Seven of these stiffen a 12 mm steel hatch plate over a cart's battery, 174 mm apart, which makes 420 a year. The plate rests on two cross beams whose facing backs stand 325 mm either side of the middle, and the rib must fit between them under the plate. The plate drops flush into an opening in the 12 mm deck, with 1.5 mm to spare at each end. If 30 t stands on the hatch alone, each rib takes 42 kN spread over the 650 mm span. Insulated battery links pass below, so nothing may reach more than 70 mm under the plate. A hoist lowers the hatch, swinging a little, and it must find its place along the cart without being guided by hand.

The span moment is 42 kN × 0.65 m / 8 = 3.4 kN m. A bar 60 deep and 25 thick has only 15 cm³ by itself and would reach 228 MPa, right at the yield of S235. Welded to its 174 mm strip of plate it has 31.5 cm³, and the stress falls to about 110 MPa. So it is S235 and welded, with 10 mm left above the limit for the links.

Laser cutting from plate gives the sloping ends at no extra cost. Each end rises 50 mm over the last 35 mm, so the hatch may arrive up to 35 mm off and still slide in between the beams. The top 10 mm of each end is upright and stands 323.5 mm from the middle. That leaves 1.5 mm to each beam and holds the hatch in place. The ribs alone don't bring the plate home: when its underside comes level with the top of the 12 mm deck, the slopes still leave 2.9 mm of play each way and the opening only 1.5 mm, so a square-edged plate could land on the deck's edge by 1.4 mm. An upright taller than the deck would leave 1.5 mm in both places, with nothing over for the welded frame's tolerance. So the hatch plate's designer is asked for a 5 mm bevel at 45° on the plate's lower edge, at both ends and round the corners, which finds the opening from up to 6.5 mm off.

The model, in CadQuery:

```python
"""Hatch rib. It is welded under the hatch plate at y = 0; its sloping ends guide the hatch between the cross beams."""

import cadquery as cq

HATCH_GAP = 1.5
HATCH_RIB_T = 25
HATCH_RIB_H = 60
HATCH_GUIDE = (35, 50)
BAY_Y = 325

end, (run, rise) = BAY_Y - HATCH_GAP, HATCH_GUIDE
result = (
    cq.Workplane("XY")
    .polyline(
        [
            (-end, 0),
            (-end, rise - HATCH_RIB_H),
            (run - end, -HATCH_RIB_H),
            (end - run, -HATCH_RIB_H),
            (end, rise - HATCH_RIB_H),
            (end, 0),
        ]
    )
    .close()
    .extrude(HATCH_RIB_T)
)
```
